Under the reclining back of a sun lounger runs a crossbar with three jobs: it ties the arm arches, carries the side tubes and catches the notched racks that prop the back.

From the bar's middle and the axis of its ends:
- Arch legs: flat tube, 40 mm wide and 16 mm thick with corners of 4 mm radius, narrow edges facing inward at ±285 mm, leaning 17 degrees toward the head as they go down.
- Side tubes: 25 mm round, axes at ±254 mm and 19.5 mm above.
- Racks: 14 mm wide, centred at ±170 mm, with notches for a 25 mm round bar. Each pushes with up to 462 N.
- Flat back: it rests on the bar by two bumpers at ±230 mm, and its mesh lies 42 mm above the top of a straight 25 mm bar. We want at least 50 mm free at the middle.

The frame is welded aluminium, stands outdoors and must drain. Yearly need: 20,000.

The notches set a round bar of 25 mm, straight where the racks land. I choose 6061 tube with a 4 mm wall. Held at the arches, it bends with 462 x (285 − 170) = 53 N m between the racks, or about 52 MPa at the drain hole.

A straight bar would leave only 42 mm under the mesh, so the middle is set down 15 mm, which makes 57. The bends, at 110 mm radius, end about 148 mm from the middle, 15 mm clear of each rack.

Saddles 5.5 mm deep seat the side tubes. Each end is forked 8 mm deep over the edge of its arch, with a slot 16.4 mm wide that leans with the leg. The forks locate the arches in the jig and lengthen the weld.

It is bent and welded in T4, then aged with the frame. Two 3 mm vents sit beside the saddles, and a 4 mm drain at the lowest point.

CAD program (CadQuery, mm):

```python
"""Rear crossbar. Ties the arches, and is the bar that the racks hook on. Drawn with y up and z toward the foot end."""

from math import cos, radians, sin, tan
import cadquery as cq

SIDES = (-1, 1)
VENT = 3
DRAIN = 4
TUBE_D, TUBE_BEND = 25, 110
TUBE_X, TUBE_Z = 254, 316
FLAT_W, FLAT_T, FLAT_R = 40, 16, 4
ARCH_X = 305
REAR_RAKE = 17
CROSSBAR_D, CROSSBAR_VENT_X = 25, 235
CROSSBAR_WALL, COPE_DEPTH, COPE_PLAY = 4, 8, 0.2  # each end is forked over the edge of an arch
REAR_BOW_X, REAR_BOW, REAR_BOW_ANGLE = 135, 15, 13  # the middle is set down between the racks, clear of the mesh
RAIL_H = 26
SEAT_Z = 335

CROSSBAR_HALF = ARCH_X - FLAT_W / 2
CROSSBAR_END = CROSSBAR_HALF + COPE_DEPTH
CROSSBAR_Z = SEAT_Z - RAIL_H - CROSSBAR_D / 2  # height of the ends' axis above the floor; the side tubes sink into the bar


def bowed(shoulder, depth, angle):
    """A crossbar with straight ends whose middle is set down."""
    a = radians(angle)
    foot = shoulder - depth / tan(a)
    t = TUBE_BEND * tan(a / 2)  # from a corner to the ends of its bend
    dx, dy = t * cos(a), t * sin(a)
    return (
        cq.Workplane("XY")
        .moveTo(-CROSSBAR_END, 0)
        .lineTo(-shoulder - t, 0)
        .tangentArcPoint((-shoulder + dx, -dy), relative=False)
        .lineTo(-foot - dx, -depth + dy)
        .tangentArcPoint((-foot + t, -depth), relative=False)
        .lineTo(foot - t, -depth)
        .tangentArcPoint((foot + dx, -depth + dy), relative=False)
        .lineTo(shoulder - dx, -dy)
        .tangentArcPoint((shoulder + t, 0), relative=False)
        .lineTo(CROSSBAR_END, 0)
        .wire()
    )


REAR_BAR_PATH = bowed(REAR_BOW_X, REAR_BOW, REAR_BOW_ANGLE)

bar = (
    cq.Workplane("YZ", origin=(-CROSSBAR_END, 0, 0))
    .circle(CROSSBAR_D / 2)
    .circle(CROSSBAR_D / 2 - CROSSBAR_WALL)
    .sweep(REAR_BAR_PATH)
)

# saddles for the side tubes
saddles = (
    cq.Workplane("XY")
    .pushPoints([(s * TUBE_X, TUBE_Z - CROSSBAR_Z) for s in SIDES])
    .circle(TUBE_D / 2)
    .extrude(CROSSBAR_D, both=True)
)
bar = bar.cut(saddles)

# copes for the arches' leaning legs
cope = (
    cq.Workplane("XY")
    .box(FLAT_W, 2 * CROSSBAR_D, FLAT_T + 2 * COPE_PLAY)
    .edges("|Y")
    .fillet(FLAT_R)
    .rotate((0, 0, 0), (1, 0, 0), REAR_RAKE)
)
for s in SIDES:
    bar = bar.cut(cope.translate((s * ARCH_X, 0, 0)))

vents = (
    cq.Workplane("XY", origin=(0, 0, CROSSBAR_D / 2))
    .pushPoints([(s * CROSSBAR_VENT_X, 0) for s in SIDES])
    .circle(VENT / 2)
    .extrude(2 * CROSSBAR_WALL, both=True)
)
drain = (
    cq.Workplane("XZ", origin=(0, -REAR_BOW - CROSSBAR_D / 2, 0))
    .circle(DRAIN / 2)
    .extrude(2 * CROSSBAR_WALL, both=True)
)

result = bar.cut(vents).cut(drain)
```
